In a pallet wrapper's film carriage, stretch film runs over two idler rollers between a bottom and a top plate. Each roller is a tube with a bearing 6802 (15 by 24 by 5) in either end and a bore of 22 between them. Design the fixed shaft inside.

The plates' facing surfaces are 640 apart, and each has a hole of 6.6 on the roller's axis. Spacer sleeves hold the bearings 10 off the plates, with 0.5 of end play. Each roller goes in sideways between the plates, with its shaft already in it, and must come out the same way.

The film pulls with up to 200 N and can turn right back, so a roller carries 400 N. The film is 508 wide, and its lower edge runs 14 above the bottom plate. The tube turns and the shaft stands still. Dry, indoors. Two per machine, 800 a year.

To go in sideways, the shaft may not reach into the plates. I make it 639.8 ± 0.1 long and hold it with an M6 screw through each plate. It then also ties the plates at their set distance. At 640 it would have no room to go in between them; so it has at least 0.1. The screws then draw the plates the last 0.2 onto it, and 0.3 of the end play is left.

The bearings set the diameter of 15. Their middles are 614.5 apart, and the film's middle runs 359 below the upper one, so the lower bearing takes the most: 400 × 359/614.5 = 234 N. They sit close to the plates, so bending is small: 234 N on a lever of 13 at most gives 3,042/(π × 15³/32) = 9.2 N/mm². Two stubs would carry that as well, but a through bar keeps both bearings in line and spaces the plates.

The stock is C45 bar, sawn and then faced to length. Chamfers of 0.8 lead the bearings on. The threads are 16 deep, enough for an M6 by 16 screw, which reaches 10 in through a 6 mm plate. The bar is zinc plated against rust. The zinc adds 0.01 to 0.016 to the diameter, so a bar of 15 would no longer slide through the bearings. I have it ground to 14.96 to 14.974 before plating, so that it measures 14.97 to 14.99 over the zinc.

The model, in build123d:

```python
"""Idler shaft."""

import math
from build123d import *

TOP_Z = 640
ENTRY_GAP = 0.2  # room to go in between the plates, ± 0.1; the screws close it
IDLER_SHAFT = 14.98  # 14.97 to 14.99 over the zinc, to slide through bearings of 15
LOW = (Align.CENTER, Align.CENTER, Align.MIN)


def rounded_path(corners, closed=True):
    """Lines through corners (x, y) or (x, y, radius), with those radii."""
    points, edges, marks = [Vector(c[0], c[1]) for c in corners], [], []
    for k, (p, c) in enumerate(zip(points, corners)):
        if len(c) < 3 or not c[2]:
            marks.append((p, None, p))
            continue
        a, b = (points[k - 1] - p).normalized(), (points[(k + 1) % len(points)] - p).normalized()
        half = math.acos(a.dot(b)) / 2
        marks.append((p + a * c[2] / math.tan(half), p + (a + b).normalized() * (c[2] / math.sin(half) - c[2]), p + b * c[2] / math.tan(half)))
    for k, (start, middle, end) in enumerate(marks):
        if middle is not None:
            edges.append(Edge.make_three_point_arc(start, middle, end))
        if (closed or k + 1 < len(marks)) and (marks[(k + 1) % len(marks)][0] - end).length > 1e-5:
            edges.append(Edge.make_line(end, marks[(k + 1) % len(marks)][0]))
    return Wire(edges)


def outline(corners):
    """The face inside corners (x, y) or (x, y, radius)."""
    face = Face(rounded_path(corners))
    return face if face.normal_at().Z > 0 else -face


def facing(at, way, x=None):
    """The place whose z axis stands at that point and looks that way."""
    return Plane(origin=at, z_dir=way, x_dir=x).location


def turned(section):
    """The solid of a half section (radius, z) or (radius, z, fillet) about z."""
    return Solid.revolve(Plane.XZ * outline(section), 360, Axis.Z)


PITCHES = {3: 0.5, 4: 0.7, 5: 0.8, 6: 1, 8: 1.25, 10: 1.5}


def drill_tip(d):
    return d / 2 / math.tan(math.radians(59))


def blind(at, way, d, thread):
    """A blind tapped hole: the thread, and three pitches of core hole with the drill's point."""
    core, deep = round(d - PITCHES[d] + 0.01, 1), thread + 3 * PITCHES[d]
    return [facing(at, way) * turned([(0, 0), (d / 2, 0), (d / 2, thread), (core / 2, thread), (core / 2, deep), (0, deep + drill_tip(core))])]


LEAD_IN = 0.8
M6_END = (6, 16)
d = IDLER_SHAFT
z0 = 0
z1 = TOP_Z - ENTRY_GAP
below = M6_END
above = M6_END
lead = LEAD_IN

with BuildPart() as bar:
    with Locations((0, 0, z0)):
        Cylinder(d / 2, z1 - z0, align=LOW)
    chamfer(bar.edges().filter_by(GeomType.CIRCLE), lead)
    for z, way, thread in ((z0, 1, below), (z1, -1, above)):
        if thread:
            add(blind((0, 0, z), (0, 0, way), *thread), mode=Mode.SUBTRACT)

result = bar.part
```
